In the scoop of a dredging robot a T gearbox drives an auger to both sides, and a hydraulic motor drives the gearbox along an axis that leans back 45°. One piece, 60 a year, must join the gearbox's mounting plate, the motor's plate and the scoop. Distances run up the drive's axis from the auger's: gearbox plate 118 to 126 mm, motor plate from 215, the scoop's 4 mm wall crossing at 139 to 143. The gearbox is 132 mm wide over its covers; 50 mm auger hubs begin 68 mm from the middle, and paddles sweep past from 94. The motor gives 140 N m. The gearbox must come out forward after dropping 50 mm along the axis, and a key must reach the coupling's set screws between the plates.

A channel folded from 3 mm S235 joins all three neighbours with two bends. It is 144 mm wide outside, so its sides pass the gearbox's covers with 3 mm to spare and stay well inside the paddles.

The motor's 140 N m twists the stretch between the two plates. The plates close its ends, so the sides take it as a couple: 140 N m over 141 mm is 1.0 kN in each, little for sheet about 100 mm deep.

The web starts 115 mm from the auger's axis. Below that the front is open, and the gearbox comes out there. The opposite side stays open for the key to the set screws.

The sides run on down beside the gearbox, to the 25 mm mark on the drive's axis. Their slanted edge passes the auger's axis at 42 mm and so clears the 50 mm hubs by 17. No surface here needs machining; the welded plates carry the accurate seats.

The part in CadQuery (millimetres):

```python
"""Drive bracket. x runs up the drive's axis from the auger's, y across; the web lies toward +z, the front."""

import cadquery as cq

SHEET = 3
HEAVY = 10
BRACKET_W, BRACKET_TOP, BRACKET_LOW, BRACKET_END_LOW = 144, 72, 46, 26
GEARBOX_SEAT = 120
MOTOR_SEAT = 225

end, nose, relief = MOTOR_SEAT - HEAVY, 25, BRACKET_TOP - 9

inside = (
    cq.Workplane("XY", origin=(0, 0, -BRACKET_LOW))
    .box(end, BRACKET_W - 2 * SHEET, BRACKET_TOP + BRACKET_LOW - SHEET, centered=(False, True, False))
    .edges("|X and >Z")
    .fillet(SHEET)
)

profile = (
    cq.Workplane("XZ")
    .polyline([
        (nose, relief),
        (nose, 34),
        (GEARBOX_SEAT - 10, -BRACKET_LOW),
        (GEARBOX_SEAT + 10, -BRACKET_LOW),
        (end, -BRACKET_END_LOW),
        (end, 90),
        (GEARBOX_SEAT - 5, 90),
        (GEARBOX_SEAT - 5, relief),
    ])
    .close()
    .extrude(BRACKET_W, both=True)
)

bracket = (
    cq.Workplane("XY", origin=(0, 0, -BRACKET_LOW))
    .box(end, BRACKET_W, BRACKET_TOP + BRACKET_LOW, centered=(False, True, False))
    .edges("|X and >Z")
    .fillet(2 * SHEET)
    .cut(inside)
    .intersect(profile)
)

result = bracket
```
